This part closes the front of a rover's body, a box 228.6 mm wide and 119.3 mm high, lets outside air reach a weather meter, and keeps the meter from sliding out. From the centre of the face, #6-32 threads in the box lie at 13.47 mm to either side and 53.57 mm up and down, and at 108.72 mm to either side and 13.47 mm up and down. The meter, 105.4 mm wide and 10 mm high, lies 0.3 mm behind the part with its centre 8.5 mm below the datum; its holder, open from 1 to 16 mm below the datum, has #4-40 threads 32 mm to either side, 5.5 mm above and 25.5 mm below. Use is outdoors in sun and dust, without structural load, for 20 rovers a year.

With no structural load, the panel only has to be flat, tidy and cheap to cut. I use 3 mm coloured acrylic, which a laser cuts in one pass with clean edges and no painting. At 20 a year no tool would pay.

The outline covers the box's edges, 228.6 x 119.3 mm with 1 mm corners. Eight 3.7 mm holes fix it to the box, and four of 3.4 mm hold the meter's holder.

One slot does both of the other jobs. It is 106 x 12 mm, centred 11 mm below the middle, which is lower than the meter. Its upper edge covers the top 1.5 mm of the meter and holds it in. Its lower edge lies 3.5 mm below the meter, so the 2.5 mm gap between meter and holder stays open to the air.

CAD program (CadQuery, mm):

```python
"""Front panel."""

from math import sqrt
import cadquery as cq

CELL = 38.1
HALF = CELL / 2
SMALL_HOLE = 3.7  # passes a #6 screw
OUTER = HALF * sqrt(0.5)
MARGIN = HALF - OUTER
PLATE_T, LID_T = 2, 2.5  # thickness of the box's sides; of its lid and floor
ACRYLIC_T = 3
M3_HOLE = 3.4
BODY_W = 6 * CELL
BODY_H = 3 * CELL
LID_Z = BODY_H / 2 + LID_T
SLOT_W, SLOT_H, SLOT_Z = 106, 12, -11
HOLDER_SCREWS = [(x, z) for x in (-32, 32) for z in (5.5, -25.5)]


def square(half):
    return [(x, y) for x in (-half, half) for y in (-half, half)]


def rounded_plate(width, height):
    return (
        cq.Workplane("XY")
        .box(width, height, ACRYLIC_T, centered=(True, True, False))
        .edges("|Z")
        .fillet(1)
    )


rim = [(x * OUTER, z * (BODY_H / 2 + PLATE_T - MARGIN)) for x, z in square(1)] + [(x * (BODY_W / 2 - MARGIN), z * OUTER) for x, z in square(1)]

result = (
    rounded_plate(BODY_W, 2 * LID_Z)
    .cut(rounded_plate(SLOT_W, SLOT_H).translate((0, SLOT_Z, 0)))
    .faces(">Z")
    .workplane(origin=(0, 0, 0))
    .pushPoints(rim)
    .hole(SMALL_HOLE)
    .faces(">Z")
    .workplane(origin=(0, 0, 0))
    .pushPoints(HOLDER_SCREWS)
    .hole(M3_HOLE)
)
```
